Design the fin that damps a small underwater vehicle's rocking in pitch. It stands at the top rear and also gives trim weights a flat place to lie.

Measure from the hull's centre, x aft and z up; the hull pitches about a crosswise axis through that point. The fin sits on the rear feet of two handle straps, whose tops are at z = 120. The straps are 10 mm wide, centred 43 mm each side of the middle, and flat from x = 45 to x = 61; ahead of that they rise. One M4 screw passes through each strap at x = 49.

Someone will set the vehicle down on its back, so allow 95 N on the fin's tip. It lives in salt water and gets knocked. Yearly need: 400.

A plate damps pitch best when it stands along a radius from the hull's centre, because it then meets the water square as the hull rocks. From the rear feet that radius rises at about 60 degrees; I bend the blade up at 52, which is close.

One piece of 2 mm stainless 316 sheet, laser-cut, bent once and painted, makes both foot and blade. The foot is 18 mm long, so it begins where the straps rise, and 98 mm wide, so it covers both of them. Two 4.5 mm holes take the screws. The flat between them is left free for trim weights.

The blade is 50 mm long and narrows from 98 to 84 mm, with 5 mm corners that don't catch hands or lines. With 95 N on the tip, 36 mm behind the straps' ends, the foot sees 3.4 N m. Only the straps hold it, so not all of its 98 mm work. Spread at 45 degrees from a 7.6 mm button head to the strap's end, 12 mm behind the screw, the load takes in 16 mm inward and the 6 mm out to the edge: 44 mm for both straps. Over 44 × 2² / 6 = 29 mm³ that is about 117 MPa, still below the 205 MPa or so at which soft 316 yields.

CAD program (OpenSCAD, mm):

```openscad
// Fin. The origin is on the foot's underside, in the middle of its width, where the bend begins: x = 63, z = 120 from the hull's centre.

$fn = 96;
eps = 0.01;

HALF_GAP = 38;
LUG_X = 63;
LUG_T = 10;
LUG_SCREW_X = 49;
FIN_T = 2;
FIN_W = 98;
FIN_TOP_W = 84;
FIN_FOOT = 18;
FIN_L = 50;
FIN_ANGLE = 52;
FIN_CORNER = 5;

BEND_STEPS = 24;

// Arc of the bend at radius r, from the foot to the blade.
function bend(r) = [
    for (i = [0:BEND_STEPS])
        let (a = FIN_ANGLE * i / BEND_STEPS)
        [r * sin(a), 2 * FIN_T - r * cos(a)]
];

// Section of the bent sheet: foot, bend with inner radius FIN_T, blade.
module folded() {
    under = bend(2 * FIN_T);
    upper = bend(FIN_T);
    blade = FIN_L * [cos(FIN_ANGLE), sin(FIN_ANGLE)];
    polygon(concat(
        [[-FIN_FOOT, 0]],
        under,
        [under[BEND_STEPS] + blade, upper[BEND_STEPS] + blade],
        [for (i = [BEND_STEPS:-1:0]) upper[i]],
        [[-FIN_FOOT, FIN_T]]
    ));
}

FIN_SCREWS = [for (side = [-1, 1]) [LUG_SCREW_X - LUG_X, side * (HALF_GAP + LUG_T / 2)]];

// Tapered outline, rounded at the tip and sharp at the root.
module fin_blade() {
    hull() {
        offset(r = FIN_CORNER) offset(delta = -FIN_CORNER)
            polygon([[0, -FIN_W / 2], [FIN_L, -FIN_TOP_W / 2], [FIN_L, FIN_TOP_W / 2], [0, FIN_W / 2]]);
        polygon([[0, -FIN_W / 2], [FIN_L / 2, 0], [0, FIN_W / 2]]);
    }
}

// Places children on the blade's underside, x running from the bend to the tip.
module root() {
    translate([2 * FIN_T * sin(FIN_ANGLE), 0, 2 * FIN_T * (1 - cos(FIN_ANGLE))])
        rotate([0, -FIN_ANGLE, 0])
            children();
}

difference() {
    rotate([90, 0, 0])
        linear_extrude(height = FIN_W, center = true)
            folded();

    // waste around the blade
    root()
        translate([0, 0, -eps])
            linear_extrude(height = FIN_T + 2 * eps)
                difference() {
                    translate([0, -FIN_W / 2 - 1])
                        square([FIN_L + 1, FIN_W + 2]);
                    fin_blade();
                }

    for (p = FIN_SCREWS)
        translate(p)
            cylinder(r = 2.25, h = 3 * FIN_T, center = true);
}
```
